This cross beam of a benchtop pipetting robot carries a cantilevered arm on two ball rails and holds the arm's belt drive; 300 are needed a year. It rests on two posts 25 mm wide, centred 322.5 mm either side of its middle, with their tops 101 mm below the rail seat. The rails are 560 mm long, 41.5 mm apart, centred 10 mm left of the middle, with M3 screws every 40 mm. A NEMA 23 motor, 56 mm long, faces forward with its shaft 282 mm left of the middle and 63 mm below the seat, its flange 4.65 mm in front of the front rail's centreline. The belt's idler sits 564 mm to its right and needs 6 mm of adjustment. Tip seating pulls the arm up with 160 N, 169 mm in front of the rails' middle. Each post takes two M6 screws, 36 mm apart front to back about the rails' middle. The top also holds two M5 stop pins, 13 mm behind the front rail's centreline, 291.05 mm left and 271.05 mm right of the middle, and an M8 x 1 home sensor, 13 mm in front of the rear rail's centreline and 273.35 mm left. For transport an M5 screw locks the carriage to the beam 180 mm left of the middle, midway between the rails; two such screws are parked 295 mm to the right, 20 mm apart. A cable chain's tray hangs on the rear face by three M4 screws, 150 mm apart about a point 40 mm left of the middle and 16 mm below the seat. A splash panel is held to the front face by three M3 screws, 214 mm apart about a point 18 mm left and 97.8 mm below the seat. The cabinet's sides are 691 mm apart.

Twist governs, since 160 N × 169 mm = 27 N m turns the beam about its length. A closed box, 63.5 × 101 mm with 6.35 mm walls, has a twist constant of 4 × 5,426² / 48.8 = 2.4 million mm⁴. With 13.5 N m going to each post over 322 mm, the arm rises about 0.01 mm at the load, leaving out the openings. An open channel of the same wall would twist about a hundred times as far.

The beam is aluminium 6061 tube, sawn to 670 mm, milled and anodised. Its top is faced to 5.75 mm to give both rails one flat seat, and the rail threads go right through it.

The motor sits inside, entering by a 60 mm square window in the rear wall, and ends about 1 mm short of the rear face. The idler's screw has a slot in the front wall, with a 20 mm wide slot behind it for the socket. Holes of 11 mm in the top let a key reach the screws into the posts.

CAD program (build123d, mm):

```python
"""X beam."""

from itertools import product as each_of
from math import copysign
from typing import NamedTuple
from build123d import *

X, Y, Z = Vector(1, 0, 0), Vector(0, 1, 0), Vector(0, 0, 1)
UP = (Align.CENTER, Align.CENTER, Align.MIN)
CUT = Mode.SUBTRACT


class Block(NamedTuple):
    """The room that a piece or feature takes. A piece's origin is the middle of its block's underside."""
    left: float
    right: float
    front: float
    back: float
    bottom: float
    top: float

    def but(self, **faces):
        return self._replace(**faces)

    def mirrored(self):
        return self.but(left=-self.right, right=-self.left)

    @property
    def size(self):
        return Vector(self.right - self.left, self.back - self.front, self.top - self.bottom)

    @property
    def middle(self):
        return Vector(self.left, self.front, self.bottom) + self.size / 2

    @property
    def at(self):
        return Pos(self.middle.X, self.middle.Y, self.bottom)


class Screws(NamedTuple):
    """A pattern of screws or studs. It places them, and gives the holes to both pieces that they join."""
    name: str
    kind: str
    d: int
    length: float
    way: Vector  # where the shanks point
    points: list  # where the heads bear
    sunk: float = 0  # depth of the counterbores

    def nuts(self, name, kind, grip):
        """The nuts that bear from the other side."""
        return Screws(name, kind, self.d, self.length - grip, -self.way, [point + self.way * grip for point in self.points])

    @property
    def places(self):
        return [Plane(point, z_dir=-self.way).location for point in self.points]


class Guide(NamedTuple):
    """A miniature ball rail and its carriage."""
    wide: float
    high: float
    pitch: float
    seat: float  # height at which the rail's screws bear
    top: float
    gap: float
    block_wide: float
    block_long: float
    steel: float  # the carriage's body between its plastic end caps
    along: float
    across: float


class Drive(NamedTuple):
    """A toothed belt and its pulleys."""
    turn: float  # travel a turn
    outer: float
    face: float
    flange: float
    rim: float
    hub: float
    bore: float
    set_screw: int
    belt_wide: float
    belt_thick: float


def about(middle, pitch, count=2):
    return tuple(middle + pitch * (i - (count - 1) / 2) for i in range(count))


def grid(*axes):
    return [Vector(point) for point in each_of(*[a if isinstance(a, tuple) else (a,) for a in axes])]


CAP, BUTTON, SUNK = SCREW_KINDS = "ISO4762", "ISO7380", "ISO10642"
PITCH = {3: 0.5, 4: 0.7, 5: 0.8, 6: 1, 8: 1}  # the tapped M8 threads have the fine pitch
CLEAR = {3: 3.4, 4: 4.5, 5: 5.5, 6: 6.6, 8: 9}
COUNTERBORE = {3: 6.5, 4: 7.5, 5: 10, 6: 11}
MGN15 = Guide(15, 10, 40, 5.5, 16, 4, 32, 42.1, 26.7, 20, 25)
MGN9 = Guide(9, 6.5, 20, 3, 10, 2, 20, 39.9, 29.9, 16, 15)
HTD3 = Drive(72, 22.16, 10.3, 26, 1.2, 7.5, 8, 4, 9, 1.18)
NEMA23_HOLES = 47.14
NEMA23_PILOT = 38.1
NEMA23_FLANGE = 5
BUFFER, SENSOR_LONG, OFF_RAIL = 10, 25, 13  # stop pins and home sensors stand beside their rails
HOME = 5  # a carriage's steel reaches its sensor's axis this far before the stop pin
SKIN = 1.52
FOOT_HIGH = 40
BASE = Block(-318, 318, 18, 533.5, FOOT_HIGH, 141)
DECK = Block(-346, 346, 21, 531, BASE.top, 153)
X_TRAVEL = (-25, 425)
BEAM, TUBE_HIGH, WALL = Block(-335, 335, 432, 495.5, 274, 375), 101.6, 6.35  # the tube's top is faced for the rails
BEAM_INSIDE = Block(BEAM.left, BEAM.right, BEAM.front + WALL, BEAM.back - WALL, BEAM.bottom + WALL, BEAM.bottom + TUBE_HIGH - WALL)
UPRIGHT = BEAM.but(left=310, bottom=DECK.top, top=BEAM.bottom)
SPLASH = Block(-UPRIGHT.left, UPRIGHT.left, BEAM.front - SKIN, BEAM.front, DECK.top + 0.5, 286)
X_RAIL_MIDDLE = -10
X_RAILS = about(BEAM.middle.Y, 41.5)
X_BLOCKS = (-240, -180)
X_MOTOR, X_BELT, X_SPAN, MOTOR_WINDOW = Vector(-282, BEAM_INSIDE.front, 312), 417.65, 564, 60
X_PULLEY = Plane((X_MOTOR.X, X_BELT, X_MOTOR.Z), x_dir=Z, z_dir=Y)
X_IDLER, TENSION = Plane(X_PULLEY.origin + X * X_SPAN, x_dir=Z, z_dir=Y), 6
CARRIAGE = Block(-278, -158, 424, 504, BEAM.top + MGN15.top, 400)
TRAY = Block(-230, 150, BEAM.back, 531, 350, 377)
UPRIGHT_HOLES = about(0, 2 * UPRIGHT.middle.X), about(BEAM.middle.Y, 36)
BEAM_SCREWS = Screws("Beam screw", CAP, 6, 16, -Z, grid(*UPRIGHT_HOLES, BEAM_INSIDE.bottom), sunk=TUBE_HIGH)
SPLASH_SCREWS = Screws("Splash screw", BUTTON, 3, 8, Y, grid(about(-18, 214, 3), SPLASH.front, BEAM.bottom + WALL / 2))
X_RAIL_SCREWS = Screws("X rail screw", CAP, 3, 10, -Z, grid(about(X_RAIL_MIDDLE, MGN15.pitch, 14), X_RAILS, BEAM.top + MGN15.seat))
X_MOTOR_SCREWS = Screws("X motor screw", CAP, 5, 10, -Y, grid(about(X_MOTOR.X, NEMA23_HOLES), X_MOTOR.Y + NEMA23_FLANGE, about(X_MOTOR.Z, NEMA23_HOLES)))
X_AXLE = Screws("X idler screw", BUTTON, 5, 40, Y, [X_IDLER.origin - Y * (HTD3.face / 2 + HTD3.rim + 1)])
TRAY_SCREWS = Screws("Tray screw", BUTTON, 4, 8, -Y, grid(about(TRAY.middle.X, 150, 3), TRAY.front + SKIN, 359))
Y_TRAVEL = (-40, 180)
ARM = Block(CARRIAGE.left, -263, 97, 500, 340, 460)
Y_RAILS = about(380, 48)
Y_BLOCK = 168
SADDLE = Block(ARM.right + MGN15.top, -209, 126, 184, 337, 423)
Z_TRAVEL = (-120, 30)
COLUMN = Block(SADDLE.right, -200, 105, 183, 305, 573)
HEAD_Y = 150
Z_BLOCKS = (459, 502)
Z_CAP = Block(-257, COLUMN.left, 112, 224, 554, COLUMN.top)
Z_MOTOR = Vector(Z_CAP.middle.X, 201, Z_CAP.top)
NUT_BLOCK = Block(SADDLE.left + 1, COLUMN.right + MGN15.top, Z_MOTOR.Y - 13, Z_MOTOR.Y + 13, 490, 510)
HEAD = Block(NUT_BLOCK.right, -92, 100, 222, 341, 645)
HEAD_PLATE = Block(HEAD.left, HEAD.left + 9, HEAD.front + 2, HEAD.back - SKIN, HEAD.bottom, HEAD.top - SKIN)
DRIVE_BAR = Block(HEAD_PLATE.right + MGN9.top, -123, HEAD_Y - 46, HEAD_Y + 46, 426, 458)


def ends(blocks, travel, guide=MGN15):
    """Where the two stop pins stand that the carriages meet."""
    reach = (guide.block_long + BUFFER) / 2
    return blocks[0] + travel[0] - reach, blocks[-1] + travel[1] + reach


def home(block, end):
    """Where the sensor stands that sees a carriage near this end of its travel."""
    return block + end + copysign(MGN15.steel / 2 - HOME, end)


X_BUFFERS = Screws("X buffer", "buffer", 5, 8, -Z, grid(ends(X_BLOCKS, X_TRAVEL), X_RAILS[0] + OFF_RAIL, BEAM.top))
X_SENSOR, Y_SENSOR, Z_SENSOR, P_SENSOR = [  # the gap is half the range: 0.75 to a steel carriage, 0.3 to aluminium
    Screws(f"{name} home sensor", "sensor", 8, SENSOR_LONG, way, [Vector(target) + way * gap]) for name, way, gap, target in (
        ("X", -Z, 0.75, (home(X_BLOCKS[0], X_TRAVEL[0]), X_RAILS[1] - OFF_RAIL, BEAM.top + MGN15.gap)),
        ("Y", -X, 0.75, (ARM.right + MGN15.gap, home(Y_BLOCK, Y_TRAVEL[0]), Y_RAILS[1] - OFF_RAIL)),
        ("Z", -X, 0.75, (COLUMN.right + MGN15.gap, HEAD_Y - OFF_RAIL, home(Z_BLOCKS[1], Z_TRAVEL[1]))),
        ("Piston", -X, 0.3, (DRIVE_BAR.left, DRIVE_BAR.back - 5, DRIVE_BAR.top + 8)))]  # its lead leaves behind the column
TRANSPORT_SCREWS = Screws("Transport screw", BUTTON, 5, 40, -Z, grid(295, about(BEAM.middle.Y, 20), BEAM.top))
X_TRANSPORT = TRANSPORT_SCREWS._replace(points=grid(X_BLOCKS[1], BEAM.middle.Y, CARRIAGE.top))


def solid(block, radius=0, axis=Axis.Z, mode=Mode.ADD):
    """A block, with its edges along the axis rounded."""
    with BuildPart() as tool:
        with Locations(block.middle):
            Box(*block.size)
        if radius:
            fillet(tool.edges().filter_by(axis), radius)
    add(tool.part, mode=mode)


def drill(points, way, d, depth):
    with Locations(*[Plane(point, z_dir=way) for point in points]):
        Cylinder(d / 2, depth, align=UP, mode=CUT)


def cleared(*patterns):
    """Clearance holes, with their counterbores or countersinks."""
    for screws in patterns:
        drill(screws.points, screws.way, CLEAR[screws.d], screws.length)
        if screws.sunk:
            drill(screws.points, -screws.way, COUNTERBORE[screws.d], screws.sunk)
        if screws.kind == SUNK:
            with Locations(*[Plane(point, z_dir=screws.way) for point in screws.points]):
                Cone(1.12 * screws.d, screws.d / 2, 0.62 * screws.d, align=UP, mode=CUT)


def tapped(*patterns, through=False):
    """Threads go 1.5 pitches past the screws' tips and their core holes as far again, or they go through."""
    for screws in patterns:
        pitch = PITCH[screws.d]
        drill(screws.points, screws.way, screws.d, screws.length + (5 if through else 1.5 * pitch))
        drill(screws.points, screws.way, screws.d - pitch, screws.length + 3 * pitch)


def own(piece, block):
    """The piece about its own origin."""
    with BuildPart() as moved:
        add(block.at.inverse() * piece.part)
    return moved.part


with BuildPart() as beam:
    solid(BEAM)
    solid(BEAM_INSIDE, mode=CUT)
    drill([X_MOTOR], -Y, NEMA23_PILOT + 0.2, WALL)
    with BuildSketch(Plane.XZ.offset(-BEAM.front)):
        with Locations((X_IDLER.origin.X, X_MOTOR.Z)):
            SlotCenterToCenter(TENSION, CLEAR[X_AXLE.d])
    extrude(amount=-WALL, mode=CUT)
    with BuildSketch(Plane.XZ.offset(-BEAM.back)):
        with Locations((X_MOTOR.X, X_MOTOR.Z)):
            RectangleRounded(MOTOR_WINDOW, MOTOR_WINDOW, 4)
        with Locations((X_IDLER.origin.X, X_MOTOR.Z)):
            SlotCenterToCenter(TENSION, 20)  # for the socket on the idler's nut
    extrude(amount=WALL, mode=CUT)
    cleared(BEAM_SCREWS)
    tapped(SPLASH_SCREWS)
    tapped(X_RAIL_SCREWS, X_MOTOR_SCREWS, X_BUFFERS, X_SENSOR, TRAY_SCREWS, TRANSPORT_SCREWS, X_TRANSPORT, through=True)

result = own(beam, BEAM)
```
